A drone's front camera turns from level to straight down inside a two-piece barrel, and this is the right piece, driven by a servo; the yearly need is 100,000. From the tilt axis and the barrel's middle plane, the camera is 8.5 mm square and 3 mm thick, from 1 mm ahead of the axis to 2 mm behind it, with a 7 mm lens reaching 11 mm forward, and its lead leaves upward and aft; the other piece meets this one at the middle plane, with a 1.4 mm screw 4.9 mm behind the axis and a 1.5 mm hole for a pin 6.6 mm below and 0.5 mm behind it; the body offers a 4.2 mm bearing seat from 9.5 to 10.7 mm out and an opening 7.3 mm to the side, and the servo's 30-tooth gear of module 0.5 turns 15.55 mm from the axis, between 7.3 and 9.1 mm out. The servo gives at most 0.02 N m.

A gear and a bearing journal both belong on this side, so I mould them in one with the barrel. PA6 wears well as both. The centre distance of 15.55 mm suits 30 and 32 teeth with 0.05 mm to spare, so the barrel's gear has 32. The servo's tooth force is 0.02/0.0075 = 2.7 N.

The barrel is 19 mm across with a 1 mm wall and ends 7 mm out, 0.3 mm inside the opening. The gear stands on its end face, 2.1 mm wide. Its middle is hollowed out to avoid a thick lump. A 4 mm trunnion, itself bored 2 mm, runs on through the bearing seat.

Inside, a block has a pocket for half of the camera with 0.1 mm clearance, and half of the lens's bore. A pin of 1.35 mm and a pilot hole for the screw join the pieces. A slot at 45° lets the lead out.

The part in CadQuery (millimetres):

```python
"""Camera shell right. The origin is on the tilt axis, in the barrel's middle plane; z points outward along the axis.
With the camera level, the lens looks toward -x and +y is down."""

import math
import cadquery as cq

WALL = 1.0
RIB_DRAFT = 0.6
SHUT_OFF = 3.0
SMALL_SCREW = (1.4, 5)
SMALL_PILOT = 1.1
SMALL_BOSS = 3.2
BARREL_R = 9.5
BARREL_HALF = 7
TRUNNION_D = 4
SADDLE_Y = 9.5
TILT_MODULE = 0.5
TILT_TEETH = 32
TILT_GEAR_W = 2.2
LENS_D, LENS_OUT, SENSOR, BARREL_SCREW, BARREL_PIN, LEAD_ANGLE = 7, 11, (3, 8.5), (4.9, 0), (0.5, 6.6), 45


def lean(height, angle):
    return abs(height) * math.tan(math.radians(angle))


def rib(x0, x1, y0, y1, root, tip, angle=RIB_DRAFT):
    """A block that has these sizes at its tip and grows toward its root."""
    g = lean(tip - root, angle)
    return (
        cq.Workplane("XY", origin=((x0 + x1) / 2, (y0 + y1) / 2, root))
        .rect(x1 - x0 + 2 * g, y1 - y0 + 2 * g)
        .extrude(tip - root, taper=angle)
    )


def post(x, y, d, root, tip, angle=RIB_DRAFT):
    """A boss or core pin of diameter d at its tip."""
    if not angle:
        return cq.Workplane("XY", origin=(x, y, root)).circle(d / 2).extrude(tip - root)
    cone = cq.Solid.makeCone(
        d / 2 + lean(tip - root, angle), d / 2, abs(tip - root),
        cq.Vector(x, y, root), cq.Vector(0, 0, tip - root),
    )
    return cq.Workplane(obj=cone)


def gear_outline(module, teeth, backlash, z, shift=0.0):
    """Involute teeth of 20 degrees, one of them on +x; the profile's shift is in modules."""
    pitch, angle = module * teeth / 2, math.radians(20)
    base, tip, root = pitch * math.cos(angle), pitch + (1 + shift) * module, pitch - (1.25 - shift) * module
    foot, step = max(root, base), 2 * math.pi / teeth
    middle = (foot + tip) / 2

    def involute(r):
        return math.tan(math.acos(base / r)) - math.acos(base / r)

    def half(r):
        thickness = (math.pi / 2 + 2 * shift * math.tan(angle)) * module - backlash
        return thickness / (2 * pitch) + involute(pitch) - involute(max(r, base))

    def at(r, a):
        return (r * math.cos(a), r * math.sin(a))

    wheel = cq.Workplane("XY", origin=(0, 0, z)).moveTo(*at(root, half(foot) - step))
    for a in (k * step for k in range(teeth)):
        wheel = wheel.lineTo(*at(root, a - half(foot)))
        if foot > root:
            wheel = wheel.lineTo(*at(foot, a - half(foot)))
        wheel = (
            wheel.threePointArc(at(middle, a - half(middle)), at(tip, a - half(tip)))
            .lineTo(*at(tip, a + half(tip)))
            .threePointArc(at(middle, a + half(middle)), at(foot, a + half(foot)))
        )
        if foot > root:
            wheel = wheel.lineTo(*at(root, a + half(foot)))
    return wheel.close()


def lens_bore():
    return cq.Workplane("YZ", origin=(-0.5, 0, 0)).circle(LENS_D / 2 + 0.1).extrude(-LENS_OUT)


def lead_slot():
    """The camera's lead leaves upward and aft."""
    return rib(0, BARREL_R + 1, -1.1, 1.1, 0, 1.2, SHUT_OFF).rotate((0, 0, 0), (0, 0, 1), -LEAD_ANGLE)


def barrel_half():
    end, (thick, square) = BARREL_HALF, SENSOR
    wide, reach = SMALL_BOSS / 2, BARREL_SCREW[0] + SMALL_BOSS / 2
    return (
        post(0, 0, 2 * BARREL_R - 0.2, 0, end)
        .cut(post(0, 0, 2 * (BARREL_R - WALL) - 0.2, 0, end - WALL))
        .union(rib(-2.1, thick + 0.1, -square / 2 - 1.1, square / 2 + 1.1, end - 0.5, 0))
        .union(rib(thick, reach, -wide, wide, end - 0.5, 0))
        .union(post(*BARREL_PIN, 3.4, end - 0.5, 0))
        .cut(rib(-1.1, thick - 0.9, -square / 2 - 0.1, square / 2 + 0.1, 0, square / 2 + 0.1))
        .cut(lens_bore())
        .union(post(0, 0, TRUNNION_D, end, SADDLE_Y + 2))
        .cut(lead_slot())
    )


gear = gear_outline(TILT_MODULE, TILT_TEETH, 0.06, BARREL_HALF).extrude(TILT_GEAR_W - 0.1)
recess = post(0, 0, 12, SADDLE_Y, BARREL_HALF).cut(post(0, 0, TRUNNION_D + 1.6, BARREL_HALF, SADDLE_Y))

result = (
    barrel_half()
    .union(gear)
    .cut(recess)
    .cut(post(0, 0, 2, BARREL_HALF + 5, BARREL_HALF - 1))
    .cut(post(*BARREL_SCREW, SMALL_PILOT, 0, SMALL_SCREW[1] - 0.3, 0))
    .union(post(*BARREL_PIN, 1.35, 0, -2, 0))
)
```
